One cover for the front of a tray robot's column and the drum under it. Origin: robot centre on the floor; x left, y rearward.

- Outer radius 250 at most; drum from height 265 to 340, back to y 0.
- A rear cover meets it at y −213, and above 884 along a seam that leans 37 degrees to the rear.
- A deck cover, 246.5 in inside radius, lies on the drum's top at 340 and meets the column's foot in a curve of radius 65, up to height 395.
- Steel crossbars, front at y −223, offer screw holes at x ±54, heights 415 and 851, and two 4.3 mm holes at ±54, 833.
- Uprights, 25.4 wide, stand inside at x ±85, with cables beside them.
- Guests in front should see through to the tray between 480 and 770.
- A screen's neck, 80 × 46, enters at y −210, 937 high, leaning 41 degrees.
- A 50 mm loudspeaker, screws 42 apart, seats at y −237, 851 high.
- The rear cover's top screws enter at x ±62, y −188, 935 high.
- Drum sides: M3 at ±80 degrees, 281 high; hook holes, 10 mm, at ±70 degrees, 288 high, pointing along ±101.
- 2,000 a year.

I mould column and drum front as one ABS piece with a 3.3 mm wall, so that no joint crosses the face guests look at.

A window of 112 × 379 mm opens the view to the tray. It leaves two legs 48 mm wide, about 41 mm inside, enough for a 25.4 mm upright and cables. The window also serves the mould: the sprue stands in it and feeds the sill's rear edge, so the face has no gate mark.

Column sides and window have 1.5 degrees of draft. The column's outer edges are rounded by 14 mm.

Bosses reach back to the crossbars for four tapping screws. Two 4 mm pilots hang the shell in the bar's holes while these are driven. More bosses take the loudspeaker and the rear cover's top. A collar seals the speaker behind a grille of 32 small holes.

Along the rear seam, grooves take lips of the rear cover. Hook and skirt holes point sideways to the mould and are drilled.

The part in CadQuery (millimetres):

```python
"""Front shell."""

import math
import cadquery as cq

DRUM_R = 250
WALL = 3
TRIM_ANGLE = 101
HOOK_X = 130
HOOK_HOLE = 10
HOOK_Z = 288
DRUM_Z0, BAND_Z1, DECK_Z = 265, 340, 355
UPPER_R = DRUM_R - 0.5
COLUMN_WALL = 3.3
COLUMN_HALF, COLUMN_EDGE_R, COLUMN_TOP, COLUMN_DRAFT = 104, 14, 963, 1.5
FLARE_X, FLARE_Z, FLARE_R = 174, 404, 45
WING_Z0, WING_Z1, WING_HALF, WING_TOP_HALF = 872, 890, 113, 109
SEAM_Y, SEAM_R = -213, 65
KNEE_Z, BACK_LEAN = 884, 37
FACET_HALF, FACET_ANGLE, FACET_R = 98, 28, 8
WINDOW_W, WINDOW_Z0, WINDOW_Z1, WINDOW_R = 112, 436, 815, 12
SPEAKER_Z = 851
GRILLE = ((6.7, 8, 2.4), (12.4, 12, 3), (19, 12, 2.2))  # radius, count, hole
SPEAKER_Y, SPEAKER_PITCH = -237, 42
MEMBER_ZS, COLUMN_SCREW_X, PILOT_Z, PILOT_D = (415, SPEAKER_Z), 54, 833, 4
TOP_SCREW_X, TOP_SCREW_Y, TOP_SCREW_Z = 62, -188, 935
LAP_T, LAP_DEPTH, LEG_ZS, UPSTAND_R, UPSTAND_T, UPSTAND_H, UPSTAND_END = 1.3, 2.7, (432, 860), 246, 1.4, 3, 212
SKIRT_ANGLES = (80, -80)
HEAD_Y, HEAD_Z, HEAD_LEAN, HEAD_STANDOFF = -285, 925, 41, 47.5
NECK_W = 80
NECK_H = 46
NECK_V = 58
BASE_Z = 102  # the height of a 75 mm caster
BASE_T = 4.76
PLATE_T = 3.04
POST_L = 107
SPACER_L = 50
MEMBER_Y = -223
ANGLE_TAP = 11.5
LOOSE_M3 = 4  # with room for the scatter of moulded, bent and laser-cut pieces
BASE_TOP = BASE_Z + BASE_T
SUPPORT_Z = BASE_TOP + POST_L
SUPPORT_TOP = SUPPORT_Z + PLATE_T
DECK_PLATE_Z = SUPPORT_TOP + SPACER_L
DECK_PLATE_TOP = DECK_PLATE_Z + PLATE_T
COLUMN_SCREWS = [(side * COLUMN_SCREW_X, z) for z in MEMBER_ZS for side in (-1, 1)]
PILOTS, TOP_SCREWS = ([(-x, z), (x, z)] for x, z in ((COLUMN_SCREW_X, PILOT_Z), (TOP_SCREW_X, TOP_SCREW_Z)))
HEAD = cq.Location((0, HEAD_Y, HEAD_Z), (1, 0, 0), 90 - HEAD_LEAN)
UP = (0, 0, 1)
REAR = (0, 1, 0)
FRONT = (0, -1, 0)
FAR = 1200


def tan(degrees):
    return math.tan(math.radians(degrees))


def outline(workplane, corners):
    """Straight lines through corners (x, y) or (x, y, radius)."""
    points = [cq.Vector(*c[:2]) for c in corners]
    path = workplane
    for k, corner in enumerate(corners):
        start = here = points[k]
        if len(corner) == 3:
            radius = corner[2]
            back, on = (points[k - 1] - here).normalized(), (points[(k + 1) % len(points)] - here).normalized()
            half = math.acos(back.dot(on)) / 2
            reach = radius / math.tan(half)
            start = here + back * reach
            middle = here + (back + on).normalized() * (radius * (1 / math.sin(half) - 1))
            end = here + on * reach
        path = path.lineTo(start.x, start.y) if k else path.moveTo(start.x, start.y)
        if len(corner) == 3:
            path = path.threePointArc(middle, end)
    return path.close()


def block(x0, x1, y0, y1, z0, z1):
    return cq.Workplane("XY", origin=(x0, y0, z0)).box(x1 - x0, y1 - y0, z1 - z0, centered=False)


def pin(point, way, d, length, draft=0.0):
    """A cylinder from a point along a way, or a cone that widens by the draft."""
    point, way = cq.Vector(*point), cq.Vector(*way)
    if draft:
        return cq.Workplane(obj=cq.Solid.makeCone(d / 2, d / 2 + length * tan(draft), length, point, way))
    return cq.Workplane(obj=cq.Solid.makeCylinder(d / 2, length, point, way))


def oblong(workplane, w, h, r):
    return outline(workplane, [(w / 2, -h / 2, r), (w / 2, h / 2, r), (-w / 2, h / 2, r), (-w / 2, -h / 2, r)])


def tapered(centre, way, w, h, r, z0, z1, draft):
    """A rounded oblong of w by h about the centre, which widens along the way."""
    g0, g1 = z0 * tan(draft), z1 * tan(draft)
    start = cq.Workplane(cq.Plane(centre, (1, 0, 0), way)).workplane(offset=z0)
    first = oblong(start, w + 2 * g0, h + 2 * g0, r + g0)
    return oblong(first.workplane(offset=z1 - z0), w + 2 * g1, h + 2 * g1, r + g1).loft(ruled=True)


def beyond(place):
    """All that lies on the +z side of a place."""
    return cq.Workplane(cq.Plane(place)).box(2 * FAR, 2 * FAR, FAR, centered=(True, True, False))


def side_cutter(inset, draft):
    """What is taken from the drum on the left of the column; the draft narrows the column toward the front."""
    slide = cq.Vector(tan(draft), 1, 0)
    front_view = outline(
        cq.Workplane("XZ", origin=cq.Vector(0, SEAM_Y, 0) - slide * 60),
        [(300, DECK_Z), (300, 1050), (WING_TOP_HALF, 1050), (WING_TOP_HALF, COLUMN_TOP + 10, 100), (WING_HALF, WING_Z1, 25),
         (COLUMN_HALF, WING_Z0, 30), (COLUMN_HALF, FLARE_Z, FLARE_R), (FLARE_X, DECK_Z, 40)],
    )
    if inset:
        front_view = front_view.offset2D(inset)
    return cq.Workplane(obj=cq.Solid.extrudeLinear(cq.Face.makeFromWires(front_view.val()), slide * 260))


def column_body(inset=0.0, draft=COLUMN_DRAFT):
    """The front half of the upper drum with the column on it, so far under the outside."""
    radius = UPPER_R - inset

    def rolled(edge):
        on_drum = all(abs(math.hypot(p.x, p.y) - radius) < 0.01 for p in (edge.positionAt(0.2), edge.positionAt(0.8)))
        return on_drum and DECK_Z - inset - 0.01 < edge.positionAt(0.5).z < COLUMN_TOP + 4

    cutter = side_cutter(inset, draft)
    drum = pin((0, 0, DRUM_Z0 - 40), UP, 2 * radius, BAND_Z1 - DRUM_Z0 + 40.5)
    top = cq.Location((0, SEAM_Y, COLUMN_TOP), (1, 0, 0), draft) * cq.Location((0, 0, -inset))
    return (
        pin((0, 0, DRUM_Z0 - 40), UP, 2 * radius, COLUMN_TOP - DRUM_Z0 + 45)
        .rotate((0, 0, 0), (0, 0, 1), 90)
        .cut(block(-FAR, FAR, -60, FAR, 0, FAR))
        .cut(cutter)
        .cut(cutter.mirror("YZ"))
        .edges()
        .filter(rolled)
        .fillet(COLUMN_EDGE_R - inset)
        .union(drum.intersect(block(-FAR, FAR, -60, 20, 0, FAR)))
        .cut(beyond(top))
        .faces(">Z")
        .edges()
        .filter(lambda e: e.positionAt(0.5).y < -61)
        .fillet(8 - inset)
    )


def front_body(inset=0.0):
    """The column with its top sloped and faceted behind the head."""
    slope = HEAD * cq.Location((0, 0, -HEAD_STANDOFF))
    facets = [slope * cq.Location((side * FACET_HALF, 0, 0), (0, 1, 0), side * (90 - FACET_ANGLE)) for side in (1, -1)]
    cuts = [place * cq.Location((0, 0, -inset)) for place in (slope, *facets)]
    planes = [cq.Plane(place) for place in cuts]

    def on_cut(edge):
        points = [edge.positionAt(u) for u in (0.1, 0.5, 0.9)]
        return any(all(abs(plane.toLocalCoords(p).z) < 0.01 for p in points) for plane in planes)

    body = column_body(inset)
    for place in cuts:
        body = body.cut(beyond(place).intersect(block(-FAR, FAR, -FAR, FAR, WING_Z0 - 20, FAR)))
    return body.edges().filter(on_cut).fillet(FACET_R - inset)


def behind_seam():
    """All that lies behind and above the L-shaped side profile which runs up the column and along the deck."""
    corners = [(400, BAND_Z1), (400, 1100), (SEAM_Y + (1100 - KNEE_Z) * tan(BACK_LEAN), 1100), (SEAM_Y, KNEE_Z, 15), (SEAM_Y, BAND_Z1, SEAM_R)]
    return outline(cq.Workplane("YZ"), corners).extrude(FAR, both=True)


def column_window(grow, draft):
    centre = (0, SEAM_Y, (WINDOW_Z0 + WINDOW_Z1) / 2)
    return tapered(centre, FRONT, WINDOW_W + 2 * grow, WINDOW_Z1 - WINDOW_Z0 + 2 * grow, WINDOW_R + grow, -30, 50, draft)


def front_room(wall):
    return front_body(wall).cut(column_window(wall, COLUMN_DRAFT))


def neck_opening():
    centre = cq.Plane(HEAD).toWorldCoords((0, NECK_V, -HEAD_STANDOFF - WALL / 2))
    return tapered(centre, FRONT, NECK_W + 3, (NECK_H + 5) * math.cos(math.radians(HEAD_LEAN)), 6, -22, 25, 1)


SPEAKER_SCREWS = [(x * SPEAKER_PITCH / 2, SPEAKER_Z + z * SPEAKER_PITCH / 2) for z in (-1, 1) for x in (-1, 1)]
BAND_SCREW_Z = DECK_PLATE_TOP + ANGLE_TAP


def leg_laps(gap):
    """The rear cover's tongues along both edges of both legs, or with a gap their rebates in the front shell"""
    window_zs = (WINDOW_Z0 + WINDOW_R + 3, WINDOW_Z1 - WINDOW_R - 3)
    return [tapered((side * x, SEAM_Y - LAP_DEPTH, (z0 + z1) / 2), REAR, LAP_T + 2 * gap, z1 - z0 + 10 * gap, 0.3, -gap, 12, 1)
            for x, (z0, z1) in ((COLUMN_HALF - 2.8, LEG_ZS), (WINDOW_W / 2 + 2.8, window_zs)) for side in (-1, 1)]


def upstand():
    """A lip round the drum's top, inside the deck's rim: it centres the deck, and keeps out what runs down it"""
    r, z = UPSTAND_R, BAND_Z1
    return (
        cq.Workplane("YZ")
        .polyline([(r - UPSTAND_T, z - 2), (r + 1, z - 2), (r + 1, z), (r + 0.1, z), (r, z + UPSTAND_H), (r - UPSTAND_T + 0.1, z + UPSTAND_H), (r - UPSTAND_T, z)])
        .close()
        .revolve(360, (0, 0, 0), (0, 1, 0))
    )


def skirt_ends():
    return [block(UPSTAND_END, FAR, -FAR, 0, 0, BAND_Z1 + UPSTAND_H), block(-FAR, -UPSTAND_END, -FAR, 0, 0, BAND_Z1 + UPSTAND_H)]


def mouth(edge):
    """Whether an edge is on the outside of the column's window."""
    p = edge.positionAt(0.5)
    return (abs(p.x) < WINDOW_W / 2 + 5 and p.y < SEAM_Y - 20 and WINDOW_Z0 - 5 < p.z < WINDOW_Z1 + 5
            and abs(math.hypot(p.x, p.y) - UPPER_R) < 0.01)


def under_slope(depth):
    return beyond(HEAD * cq.Location((0, 0, -HEAD_STANDOFF - depth)))


in_wall = pin((0, 0, 0), UP, 2 * UPPER_R - WALL, FAR)
shell = (
    front_body()
    .cut(column_window(0, COLUMN_DRAFT))
    .edges()
    .filter(mouth)
    .fillet(WALL)
    .cut(front_room(COLUMN_WALL))
    .cut(behind_seam())
    .cut(block(-FAR, FAR, 0, FAR, 0, FAR))
    .cut(block(-FAR, FAR, -FAR, FAR, 0, DRUM_Z0))
    .cut(neck_opening())
)
for lap in leg_laps(0.2):
    shell = shell.cut(lap)
for end in skirt_ends():
    shell = shell.union(upstand().intersect(end))

# The shell hangs on two pilots in the upper crossbar while its screws are driven
for x, z in PILOTS:
    pilot_tip = (
        cq.Workplane("XY", origin=(x, MEMBER_Y, z))
        .polyline([(0, 0), (PILOT_D / 2, 0), (PILOT_D / 2 - 0.05, 4), (PILOT_D / 2 - 0.8, 5.5), (0, 5.5)])
        .close()
        .revolve(360, (0, 0, 0), (0, 1, 0))
    )
    shell = shell.union(pin((x, MEMBER_Y, z), FRONT, PILOT_D, 30, 0.5).intersect(in_wall)).union(pilot_tip)

# Bosses that hold the rear cover's top
for x, z in TOP_SCREWS:
    shell = shell.union(pin((x, TOP_SCREW_Y, z), FRONT, 8.4, 30, 0.5).cut(under_slope(COLUMN_WALL / 2)))
    shell = shell.cut(pin((x, TOP_SCREW_Y, z), FRONT, 3.3, 30).cut(under_slope(COLUMN_WALL)))

# Bosses for the cross members and the speaker, and a collar that seals the speaker
for spots, y, outer, pilot in ((COLUMN_SCREWS, MEMBER_Y, 8.4, 3.3), (SPEAKER_SCREWS, SPEAKER_Y, 6, 2.3)):
    for x, z in spots:
        shell = shell.union(pin((x, y, z), FRONT, outer, 30, 0.5).intersect(in_wall))
        shell = shell.cut(pin((x, y, z), FRONT, pilot, math.sqrt((UPPER_R - COLUMN_WALL) ** 2 - x * x) + y))
collar = pin((0, SPEAKER_Y, SPEAKER_Z), FRONT, 48, 15, 1).cut(pin((0, SPEAKER_Y, SPEAKER_Z), FRONT, 45, 15, -1))
shell = shell.union(collar.intersect(in_wall))
for radius, count, hole in GRILLE:
    shell = shell.cut(
        cq.Workplane("XZ", origin=(0, SPEAKER_Y, SPEAKER_Z)).polarArray(radius, 0, 360, count).circle(hole / 2).extrude(20)
    )

# Where the trims' hooks enter, and the screws of the drum's band
for side in (1, -1):
    hook_bore = pin((-side * HOOK_X, -math.sqrt((DRUM_R + 3) ** 2 - HOOK_X ** 2), HOOK_Z), REAR, HOOK_HOLE, 14)
    shell = shell.cut(hook_bore.rotate((0, 0, 0), (0, 0, 1), side * TRIM_ANGLE))
for angle in SKIRT_ANGLES:
    screw_bore = pin((0, -DRUM_R - 1, BAND_SCREW_Z), REAR, LOOSE_M3, 8)
    shell = shell.cut(screw_bore.rotate((0, 0, 0), (0, 0, 1), angle))

result = shell
```
